We need the hip cover of a standing humanoid robot: a smooth, closed-looking body between knee and waist, glossy white, with no side seams. Fifty a year, with cheap tooling.

Datum: the robot's vertical axis at the top of the knee band, z up, front toward -y.

- Below: the band's top is an oval 242 x 222 mm. Four M5 screws go down through it at x = ±55, y = 50 and -60, driven from above. Two 6 mm pegs, 7 high, stand at (69.6, 63.2) and (-63.5, -69.3).
- Above: the torso's edge is at z = 387.6 and about 252 mm wide. Leave a thin seam.
- Inside: a 40 mm square column at y = -5, with cables round it. The cover is lowered over the column's 78 mm square top plate.
- In front, at z = 258: an ultrasonic sensor with two 19 mm cans, 30 mm apart.

Visitors may lean on it with 100 N.

A hollow body that swells in the middle and has no side seam suits rotational moulding: the tool is cheap, and PA6 is tough enough to be leant on. I mould a closed drum with a 3.5 mm wall and rout the ends open afterward. The floor and roof that remain stiffen both rims.

The drum is 385 mm high, which leaves 2.6 mm at the waist to take up scatter. It starts at the band's oval, swells to 316 mm wide near z = 262, and draws in again to the torso. Its rims are rounded by 6 mm, so the powder can fill them.

The lower opening is 124 mm: it passes the top plate, about 102 mm over its rounded corners, and leaves a floor for the screws. Those lie 78 mm from the column's axis. The upper opening is 190 mm, so screws, washers and key go straight down.

Peg holes of 6.5 mm locate the shell before the screws go in. The sensor's holes are 19.25 mm. A groove 1.8 mm wide and 0.5 deep draws a yoke line round front and back.

The part in FreeCAD (millimetres):

```python
"""Hip shell. Heights are counted from the floor: the brief's datum, the top of the knee band, is at z = 478."""

import math
import FreeCAD as App
import Part
from FreeCAD import Vector

HIP_ROWS = ((465, 121, -111, 111, 0, 2), (490, 121, -111, 111, 0, 2), (540, 125, -117, 114, 0, 2), (600, 137, -129, 125, -2, 2), (670, 151, -143, 138, -3, 2),
            (740, 158, -151, 143, -4, 2), (790, 151, -144, 134, -5, 2), (830, 138, -128, 120, -5, 2), (880, 121, -106, 99, -5, 2))
HIP_LEVELS = 16
RING = 20  # points on half a ring
HIP_Z = 478
WAIST_Z = 865
HIP_TOP = WAIST_Z - 2  # the waist seam takes up the scatter of drum, band and column
CAN_PITCH = 30
CAN_HOLE = 19.25
HIP_SONAR = (0, -151, 736)
SPINE_Y = -5  # column and neck
KNEE_BOLTS = 110
PEG_R = 94
PEG_HOLE = 6.5
HIP_WALL, HIP_EDGE, HIP_LOW_HOLE, HIP_TOP_HOLE = 3.5, 6, 124, 190
YOKE_LINE = ((0, 704), (47, 718), (84, 747), (112, 777), (135, 800), (165, 815))  # the seam of the hip yoke: x, height
YOKE_GROOVE = (1.8, 0.5)
CLEAR = {2: 2.4, 3: 3.4, 4: 4.5, 5: 5.5, 6: 6.6, 8: 9, 2.2: 2.5, 2.9: 3.3}  # clearance holes
SIDES = (1, -1)
FAR = 700


def sin(degrees):
    return math.sin(math.radians(degrees))


def cos(degrees):
    return math.cos(math.radians(degrees))


def corners(w, h, at=(0, 0)):
    return [(at[0] + a * w / 2, at[1] + b * h / 2) for a in SIDES for b in SIDES]


def rod(d, a, b):
    axis = Vector(*b) - Vector(*a)
    return Part.makeCylinder(d / 2, axis.Length, Vector(*a), axis)


def bore(shape, d, points, z):
    """Holes along z."""
    return shape.cut([rod(d, (*p, z[0]), (*p, z[1])) for p in points])


def interval(keys, at):
    """The index of the key that starts the interval around `at`."""
    return min(max(sum(key <= at for key in keys) - 1, 0), len(keys) - 2)


def eased(keys, rows, at):
    """The row at `at`, on a curve that passes through the given rows and never overshoots them."""
    k = interval(keys, at)
    rate = lambda i: [(v - u) / (keys[i + 1] - keys[i]) for u, v in zip(rows[i], rows[i + 1])]
    slope = lambda i: rate(0) if i == 0 else rate(i - 1) if i == len(keys) - 1 else [2 * p * q / (p + q) if p * q > 0 else 0 for p, q in zip(rate(i - 1), rate(i))]
    h = keys[k + 1] - keys[k]
    t = (at - keys[k]) / h
    return [(1 + 2 * t) * (1 - t) ** 2 * a + t * (1 - t) ** 2 * h * p + t * t * (3 - 2 * t) * b + t * t * (t - 1) * h * q for a, b, p, q in zip(rows[k], rows[k + 1], slope(k), slope(k + 1))]


def oval(row):
    """A row of the hips as a ring of points."""
    z, half, front, back, mid, n = row
    points = []
    for s, c in ((sin(180 * k / RING), cos(180 * k / RING)) for k in range(2 * RING)):
        across, along = (v * (abs(s) ** n + abs(c) ** n) ** (-1 / n) for v in (s, abs(c)))
        points.append((half * across, mid + ((front if c > 0 else back) - mid) * along, z))
    return points


def rings(wall):
    """Level rings of points, evenly spaced along the skin, or along the surface one wall inside it."""
    keys = [0]
    for a, b in zip(HIP_ROWS, HIP_ROWS[1:]):
        keys.append(keys[-1] + math.hypot(b[0] - a[0], max(abs(v - u) for u, v in zip(a[1:], b[1:]))))
    fine = [oval(eased(keys, HIP_ROWS, keys[-1] * k / (4 * HIP_LEVELS))) for k in range(4 * HIP_LEVELS + 1)]
    if not wall:
        return fine[::4]
    moved = []
    for k, level in enumerate(fine):
        below, above = fine[max(k - 1, 0)], fine[min(k + 1, len(fine) - 1)]
        moved.append([])
        for j, p in enumerate(level):
            around = Vector(*level[(j + 1) % len(level)]) - Vector(*level[j - 1])
            upward = Vector(*above[j]) - Vector(*below[j])
            normal = around.cross(upward).normalize()
            moved[-1].append(tuple(Vector(*p) - normal * wall))

    def crossing(line, z):
        k = interval([p[2] for p in line], z)
        t = min(max((z - line[k][2]) / (line[k + 1][2] - line[k][2]), 0), 1)
        return (*(u + (v - u) * t for u, v in zip(line[k][:2], line[k + 1][:2])), z)

    heights = [fine[0][0][2], *(sum(p[2] for p in level) / len(level) for level in moved[4::4])]
    return [[crossing(line, z) for line in zip(*moved)] for z in heights]


def skin(wall=0):
    """The solid inside the skin, or inside the surface one wall further in."""
    start = RING + 3
    wires = []
    for r in rings(wall):
        curve = Part.BSplineCurve()
        curve.interpolate(Points=[Vector(*p) for p in r[start:] + r[:start]], PeriodicFlag=True,
                          Parameters=[float(k) for k in range(len(r) + 1)])
        wires.append(Part.Wire([curve.toShape()]))
    return Part.makeLoft(wires, True, False, False, 8)


KNEE_SCREWS = corners(KNEE_BOLTS, KNEE_BOLTS, (0, SPINE_Y))
HIP_PEGS = [tuple(PEG_R * v / math.hypot(*p) for v in p) for p in KNEE_SCREWS[::3]]


def yoke_groove():
    """The seam line that dips in front of the hips and behind them."""
    points = [*((-x, z) for x, z in reversed(YOKE_LINE[1:])), *YOKE_LINE]
    curve = Part.BSplineCurve()
    curve.interpolate([Vector(x, 0, z) for x, z in points])
    line = curve.toShape()
    start = line.valueAt(line.FirstParameter)
    across = line.tangentAt(line.FirstParameter).cross(Vector(0, 1, 0)).normalize() * (YOKE_GROOVE[0] / 2)
    pen = Part.Wire([Part.LineSegment(start - across, start + across).toShape()])
    band = Part.Wire([line]).makePipeShell([pen], False, False).Faces[0]
    groove = band.extrude(Vector(0, -200, 0)).fuse(band.extrude(Vector(0, 200, 0)))
    return groove.cut(skin(YOKE_GROOVE[1]))


def hip_drum(wall):
    """The outside of the hips, or the room one wall inside it."""
    room = Part.makeBox(2 * FAR, 2 * FAR, HIP_TOP - HIP_Z - 2 * wall, Vector(-FAR, -FAR, HIP_Z + wall))
    drum = skin(wall).common(room)
    edges = [edge for face in drum.Faces if isinstance(face.Surface, Part.Plane) for edge in face.Edges]
    return drum.makeFillet(HIP_EDGE - wall, edges)


hips = hip_drum(0)
hips = hips.cut(hip_drum(HIP_WALL))
hips = hips.cut(yoke_groove())
hips = bore(hips, HIP_LOW_HOLE, [(0, SPINE_Y)], (HIP_Z, HIP_Z + 10))
hips = bore(hips, HIP_TOP_HOLE, [(0, SPINE_Y)], (HIP_TOP - 10, HIP_TOP))
hips = bore(hips, CLEAR[5], KNEE_SCREWS, (HIP_Z, HIP_Z + 10))
hips = bore(hips, PEG_HOLE, HIP_PEGS, (HIP_Z, HIP_Z + 10))
hips = hips.cut([rod(CAN_HOLE, (x, -200, HIP_SONAR[2]), (x, -100, HIP_SONAR[2])) for x in (CAN_PITCH / 2, -CAN_PITCH / 2)])

result = hips
Part.show(result)
```
